An engraving machine holds hen's eggs by suction while a small burr works on top. Please design the soft cup between egg and nest.

The nest is an egg-shaped hollow in a plastic block 32 mm thick. Its long axis is level and lies 8 mm above the block's top. From the widest section it measures 27.6 mm to the blunt end and 35.6 mm to the pointed end, and its radius there is 24.1 mm. A 5 mm hole goes straight down below the widest section and widens to 6.8 mm from 20 mm below the top. A suction fitting fills the lowest 5 mm.

The usual egg is 57 × 44 mm, with 25 mm to its blunt end; the largest is 60 × 45 mm, with 26 mm. Suction is 0.3 bar and must hold the usual egg with at least 10 N. Shells are 0.35 mm thick, and the eggs may be eaten. Cups are wiped daily and replaced without tools. 1,600 a year.

For 10 N at 0.03 N/mm² I need 333 mm² under suction, a circle of 20.6 mm. I put a sealing bead on a 24 mm circle. It thickens a little toward its root and is about 2.5 mm wide at the egg, so about 21.5 mm lies inside it there, and the pull is 11 N.

The bead's top is shaped to the usual egg, so it touches all the way round and spreads the load on the thin shell. It holds that egg about 1.6 mm off the cup's floor, so the suction reaches the whole circle.

The cup itself is a 1.5 mm skin that fills the nest, with room for the largest egg. A hollow stem with a 2 mm bore goes down the hole. Its barb, 6.2 mm across, squeezes through the 5 mm hole and opens below the step at 20 mm, so the cup snaps in and pulls out by hand. The stem ends 23 mm down, 4 mm short of the fitting.

Food-grade silicone is soft enough to seal and can be wiped. Bead, skin and barb come out of one transfer mould.

CAD program (build123d, mm):

```python
"""Nest liner."""

import math
from collections import namedtuple
from functools import cache
from build123d import *

DRAFT = math.tan(math.radians(1.2))
Egg = namedtuple("Egg", "length d blunt")  # blunt: from that end to the widest section
EGG, LARGEST_EGG = Egg(57, 44, 25), Egg(60, 45, 26)  # the usual egg and the largest
NEST_RISE, BEAD_D, BEAD_W, BEAD_HIGH = 8, 24, 2, 1.5  # the nest's axis over the rim; the sealing bead


def top(z, x=0, y=0): return Plane((x, y, z), (1, 0, 0), (0, 0, 1))


def polygon(points):
    return Face(Wire.make_polygon(points))


def turned(profile, plane=Plane.XY, mode=Mode.ADD):
    """A profile of (radius, height) revolved about the plane's normal."""
    revolve(plane * (Plane.XZ * polygon(profile)), Axis(plane.origin, plane.z_dir), mode=mode)


def boss(plane, d, high, slope=2 * DRAFT, mode=Mode.ADD):
    turned([(0, 0), (d / 2, 0), (d / 2 - abs(high) * slope, high), (0, high)], plane, mode)


def make_egg(sizes=EGG, grown=0):
    with BuildPart() as egg:
        with BuildSketch():
            for length, keep in ((sizes.blunt, Align.MAX), (sizes.length - sizes.blunt, Align.MIN)):
                with BuildSketch():
                    Ellipse(length + grown, sizes.d / 2 + grown)
                    Rectangle(sizes.length, sizes.length, align=(keep, Align.MIN), mode=Mode.INTERSECT)
        revolve(axis=Axis.X)
    return egg.part


NEST_PLAY = 0.1
LINER_T = 1.5
NEST_GROWN = NEST_PLAY + LINER_T
EGG_RISE = NEST_RISE + (EGG.d - LARGEST_EGG.d) / 2 + BEAD_HIGH
STEM_D, STEM_BORE, STEM_END = 5, 2, 20


@cache
def liner_forms():
    """A silicone suction cup. The egg lies on its bead, and 0.3 bar of suction draws it down with 11 N through the hollow stem,
    whose barb snaps through the nest's floor.
    Drawn upside down: the origin is on the hole's axis at the block's top, z points down into the block, and x to the egg's pointed end."""
    r, bead, floor = STEM_D / 2, BEAD_D / 2, LARGEST_EGG.d / 2 - NEST_RISE
    with BuildPart() as lump:
        add(Pos(0, 0, -NEST_RISE) * make_egg(LARGEST_EGG, NEST_GROWN))
        split(bisect_by=Plane.XY)
        turned([(0, 5), (r + 0.1, 5), (r, STEM_END), (r + 0.6, STEM_END), (r - 0.6, STEM_END + 3), (0, STEM_END + 3)])
    with BuildPart() as lip:
        turned([(bead - BEAD_W / 2, 5), (bead + BEAD_W / 2, 5), (bead + BEAD_W / 2 + 0.5, floor + 1), (bead - BEAD_W / 2 - 0.5, floor + 1)])
        add(Pos(0, 0, -EGG_RISE) * make_egg(), mode=Mode.SUBTRACT)
    with BuildPart() as room:
        add(Pos(0, 0, -NEST_RISE) * make_egg(LARGEST_EGG, NEST_PLAY))
        split(bisect_by=Plane.XY)
        add(lip.part, mode=Mode.SUBTRACT)
        boss(top(STEM_END + 3), STEM_BORE, 2 - STEM_END, -DRAFT / 2)
    return lump.part, room.part


forms = liner_forms()
mirrored = False

with BuildPart() as cover:
    add(forms[0])
    add(forms[1], mode=Mode.SUBTRACT)
    if mirrored:
        mirror(about=Plane.XZ, mode=Mode.REPLACE)

result = cover.part
```
